This is the piece that a rod's collar runs into at the outer end of its travel. Neither of them turns. It first has to squeeze a soft bumper by 2 mm, then stop dead on the face of a bronze guide bush, with up to 8,000 N behind it.

Distances run rearward from that face, on the rod's axis. The bumper is a sleeve, 25 mm bore and 31 outside, fitted 7 mm long against the face. The room is a 34 mm bore, and a circlip holds everything in from 9 mm. The collar is 21.5 mm across, with a 0.3 mm chamfer on its front edge, and must first touch at 3.5 mm; the rod in front of it is 17 mm. The bush's mouth is 19 mm wide. It sits in grease, gets hit seldom, and we need 500 a year.

Bumper and collar want the same length of bore, so I nest them: the ring is a cup whose sleeve goes inside the bumper.

A flange, 33.9 mm across and 2 thick, rests on the circlip, guides the ring in the 34 mm bore and presses the bumper. From it a 25 mm sleeve reaches forward and ends 2 mm short of the bush, which is the bumper's travel. The collar enters a 22 mm dish and lands on its floor at 3.5 mm. The floor is 1.5 mm thick with a 17.4 mm hole for the rod.

On the hard stop the floor lies against the bush, so it is pressed and hardly bent. The collar touches it over about 89 mm²: 8,000 N gives 90 MPa. 42CrMo4 takes that without hardening. All the faces are round about one axis, so the ring is simply turned, then blackened against rust.

The part in FreeCAD (millimetres):

```python
"""Stop ring. Neither it nor the rod's collar, which lands in its dish, turns.

z = 0 is the flange's rear face, 9 mm behind the bush's face, and z runs forward.
HEAD_AT, BUSH_FROM and the STOP stations count forward from a point 195 mm behind the bush's face.
"""

import FreeCAD as App
import Part
from FreeCAD import Vector

STROKE = 75
EDGE = 0.3
LEAD_IN = 0.5
HEAD_AT = 86  # middle of the rod's threaded head, retracted; SHANK_START, the collar's front face, counts from it
SHANK_START = 30
BUSH_FROM = 195
OVERRUN = 0.5
BUMPER_GIVE = 2
FRONT_BUMPER_BORE = 25
FRONT_BUMPER_T = 7
STOP_ROOM_D = 34
STOP_BORE = 17.4
STOP_DISH_D = 22
STOP_T = 2
STOP_AT, STOP_FROM, STOP_TO = HEAD_AT + SHANK_START + STROKE + OVERRUN, BUSH_FROM - FRONT_BUMPER_T - STOP_T, BUSH_FROM - BUMPER_GIVE
STOP_RING = (
    [(STOP_ROOM_D - 0.1, STOP_FROM, EDGE), (STOP_ROOM_D - 0.1, STOP_FROM + STOP_T, EDGE), (FRONT_BUMPER_BORE, STOP_FROM + STOP_T),
     (FRONT_BUMPER_BORE, STOP_TO, EDGE)],
    [(STOP_DISH_D, STOP_FROM, LEAD_IN), (STOP_DISH_D, STOP_AT), (STOP_BORE, STOP_AT, EDGE), (STOP_BORE, STOP_TO, EDGE)])


def corners(outlines, zero=0):
    """The half section as points (radius, 0, z), with its chamfers cut."""
    ring = outlines[0] + outlines[1][::-1]
    points = [Vector(d / 2, 0, z - zero) for d, z, *_ in ring]
    cut = []
    for k, (point, corner) in enumerate(zip(points, ring)):
        sides = (points[k - 1], points[(k + 1) % len(points)])
        cut += [point + (side - point).normalize() * corner[2] for side in sides] if len(corner) > 2 else [point]
    return cut


def half_section(outlines, zero=0):
    points = corners(outlines, zero)
    return Part.Face(Part.makePolygon(points + points[:1]))


result = half_section(STOP_RING, STOP_FROM).revolve(Vector(0, 0, 0), Vector(0, 0, 1), 360)
Part.show(result)
```
